A robot's hip drive and its waist-roll drive have crossed axes, and this part holds both.

Take the hip axis as datum, along x, with y back and z up. The hip drive enters from +x and its flange seats at x 6. The roll drive's axis runs along y at z 111; it enters from -y and seats at y 9. Both have an 82 h7 barrel, a 110 flange and six M4 bolts on a 100 circle that reach 10.5 past the face. The hip's bolts start on the vertical, the roll's on the horizontal. Each has a 5 mm dowel that reaches 6: at y -25, z 43.3 for the hip, and at x 43.3, z 136 for the roll. A socket in each drive's side starts 36.3 behind its face.

A cover of inner radius 68.5 surrounds the hip axis up to z 55. It takes one M3 from behind at x -22, z 29, seating at y 55. The waist swings 57 from the roll axis.

Peaks are 200 N m at the hip and 120 at the roll. Make 60 a year.

The two axes must stay square to each other, so both seats are in one block of 6061-T6, milled from front and back and then from both sides. Two bolted rings would add a joint just where the load is highest.

The hip ring is 36 deep, which ends just before the socket in the drive's side. The roll ring is 30 deep. Both have an outer radius of 55, like the drives' flanges, and so the upper one clears the swinging waist by 2.

The rings meet in a neck 36 by 30 at z 55.5. The hip's peak bends it over the 30 side: 200,000/5,400 = 37 MPa. The roll's peak adds 120,000/6,480 = 19 MPa. Together that is about a fifth of the alloy's yield.

The square shoulders of the hip ring would run into the cover. The front one is rounded to 26, and the rear one is stepped at y 39, z 39. Both then stay within a radius of 68, just inside the cover.

CAD program (OpenSCAD, mm):

```openscad
// Hip bracket. Two crossed rings: the hip module's below, the waist roll module's above.

$fn = 192;
eps = 0.01;

HIP_TO_ROLL = 111;

// The joint module. Its output face is z = 0, and all depths run from there toward -z.
od = 110;
gear = 33;  // depth of the reducer
flange = 7;
shoulder = gear + flange;
barrel = 82;  // housing diameter, h7 in the link's H7 bore

// Bolts through the reducer into the link
bolt_d = 4;
bolt_length = 45;
bolt_pcd = 100;
bolt_count = 6;
bolt_grip = shoulder - bolt_d - 1.5;  // what lies between head and thread

// Dowel
TIGHT = 0.02;
pin_d = 5;
pin_deep = 6;  // how far it enters a link
pin_eye = pin_d + TIGHT;
pin_angle = 210;

HIP_OUT_X = 46;
HIP_FACE = HIP_OUT_X - shoulder;
HIP_RING_T = 36;
ROLL_Y = -31;
ROLL_RING_T = 30;
ROLL_BACK = ROLL_Y + shoulder + ROLL_RING_T;

// Screw that anchors the hip cover
anchor_d = 3;
anchor_length = 8;
anchor_grip = 2.5;
anchor_x = HIP_FACE - HIP_RING_T + 8;
anchor_z = 29;

r = od / 2;
ring_top = HIP_TO_ROLL / 2;
corner_r = 26;
neck_r = 28;
step_z = 39;

function pitch(d) = d == 3 ? 0.5 : 0.7;

// A stepped hole from z = 0 down: d1 to depth z1, then d2 to depth z2.
module bore(d1, z1, d2, z2) {
    translate([0, 0, -z1]) cylinder(d = d1, h = z1 + eps);
    translate([0, 0, -z2]) cylinder(d = d2, h = z2);
}

// A thread that runs two pitches past the screw's tip, with the drill's run-out.
module tapped_hole(d, length, grip) {
    end = length + 2 * pitch(d) - grip;
    bore(d, end, d - pitch(d), end + 2 * pitch(d));
}

// Reamed for a sliding fit, with the drill's run-out.
module dowel_hole() {
    bore(pin_eye, pin_deep + 0.5, pin_d - 0.15, pin_deep + 1.5);
}

// In a link: the H7 bore that pilots a housing, with its lead-in,
// the threads of the reducer's bolts and the hole of its dowel.
module module_seat(thick) {
    translate([0, 0, -shoulder]) {
        rotate_extrude()
            polygon([
                [0, eps],
                [barrel / 2 + 0.5 + eps, eps],
                [barrel / 2, -0.5],
                [barrel / 2, -thick - eps],
                [0, -thick - eps]
            ]);
        for (k = [0 : bolt_count - 1])
            rotate(k * 360 / bolt_count)
                translate([bolt_pcd / 2, 0, 0])
                    tapped_hole(bolt_d, bolt_length, bolt_grip);
        rotate(pin_angle)
            translate([bolt_pcd / 2, 0, 0])
                dowel_hole();
    }
}

// Half round below, straight sides, one rounded corner at the top; in (y, z).
module hip_outline() {
    hull() {
        circle(r);
        translate([r - 1, ring_top - 1]) square(1);
        translate([corner_r - r, ring_top - corner_r]) circle(corner_r);
    }
}

// Two circles and the tangents between them, above the hip ring; in (x, z).
module roll_outline() {
    intersection() {
        hull() {
            translate([0, HIP_TO_ROLL]) circle(r);
            circle(neck_r);
        }
        translate([-od, ring_top]) square([2 * od, 2 * od]);
    }
}

difference() {
    union() {
        difference() {
            translate([HIP_FACE - HIP_RING_T, 0, 0])
                rotate([90, 0, 90])
                    linear_extrude(HIP_RING_T) hip_outline();
            // step under the hip cover
            translate([-od, ROLL_BACK, step_z]) cube([2 * od, od, od]);
        }
        translate([0, ROLL_BACK, 0])
            rotate([90, 0, 0])
                linear_extrude(ROLL_RING_T) roll_outline();
    }

    translate([HIP_OUT_X, 0, 0])
        rotate([0, 90, 0])
            module_seat(HIP_RING_T);

    translate([0, ROLL_Y, HIP_TO_ROLL])
        rotate([90, 0, 0])
            rotate([0, 0, 180])
                module_seat(ROLL_RING_T);

    translate([anchor_x, r, anchor_z])
        rotate([-90, 0, 0])
            tapped_hole(anchor_d, anchor_length, anchor_grip);
}
```
